A batter dispenser stands on a grill plate at 200 °C, on four equal supports spaced evenly round it. Design one of them; 12,000 are needed a year.

Measured from the can's axis and the plate:
1. The can's wall is stainless, 57.5 mm in outside radius, and straight from 81 mm upward. Below that it narrows to a pump chamber 68 mm across, whose floor is at 38 mm.
2. The support is fixed permanently to the straight wall, below 150 mm.
3. Batter falls on the axis and spreads to 120 mm across. It must not touch the supports.
4. The full dispenser weighs 2.3 kg, and a thumb may add 45 N. Take all 68 N on one support.
5. It must pass little heat upward and wash clean.

I bend each leg from one piece of 4 mm 304 wire into a V. Wire touches the plate at one small rounded point, conducts little heat and has no corners to hold batter. It also welds to the stainless wall like to like.

The two ends run straight up the wall to 92 mm, which gives about 11 mm of contact for resistance welds. They lie 45° apart, so the eight ends of four legs are evenly spaced.

Below a knee at 75 mm the V leans out until the middle of the wire stands 70 mm from the axis. Opposite feet then leave 136 mm clear for the 120 mm portion. That lean puts the foot 15 mm outside the welds, so 68 N on two wires bends each to 68 × 15/2/6.3 = 81 MPa. Wire of 3 mm would reach about 190 MPa, close to yield. All bends share one 5 mm radius, so the wire former needs one tool.

The part in CadQuery (millimetres):

```python
"""Leg."""

import cadquery as cq
from math import asin, atan, cos, hypot, radians, sin, tan

CAN_D = 115
CAN_R = CAN_D / 2
WIRE_D, WIRE_BEND = 4, 5
LEGS, LEG_TOP, LEG_KNEE, FOOT_SPAN = 4, 92, 75, 140


def leg_corners():
    """A V whose rounded point stands on the grill; the ends of all legs lie evenly round the can."""
    angle = radians(90 / LEGS)
    end = cq.Vector(cos(angle), sin(angle), 0) * (CAN_R + WIRE_D / 2)
    knee = cq.Vector(end.x, 0, LEG_KNEE)
    fall = cq.Vector(FOOT_SPAN / 2, 0, WIRE_D / 2) - knee
    half_angle = atan(end.y / (fall.Length - WIRE_BEND)) - asin(WIRE_BEND / hypot(end.y, fall.Length - WIRE_BEND))
    point = knee + fall.normalized() * (end.y / tan(half_angle))
    return [(end.x, -end.y, LEG_TOP), (end.x, -end.y, LEG_KNEE), point.toTuple(), (end.x, end.y, LEG_KNEE), (end.x, end.y, LEG_TOP)]


corners = leg_corners()
diameter = WIRE_D
radius = WIRE_BEND

path = cq.Wire.makePolygon([cq.Vector(*corner) for corner in corners]).fillet(radius)

result = (
    cq.Workplane(cq.Plane(origin=corners[0], xDir=(1, 0, 0), normal=(0, 0, -1)))
    .circle(diameter / 2)
    .sweep(path)
)
```
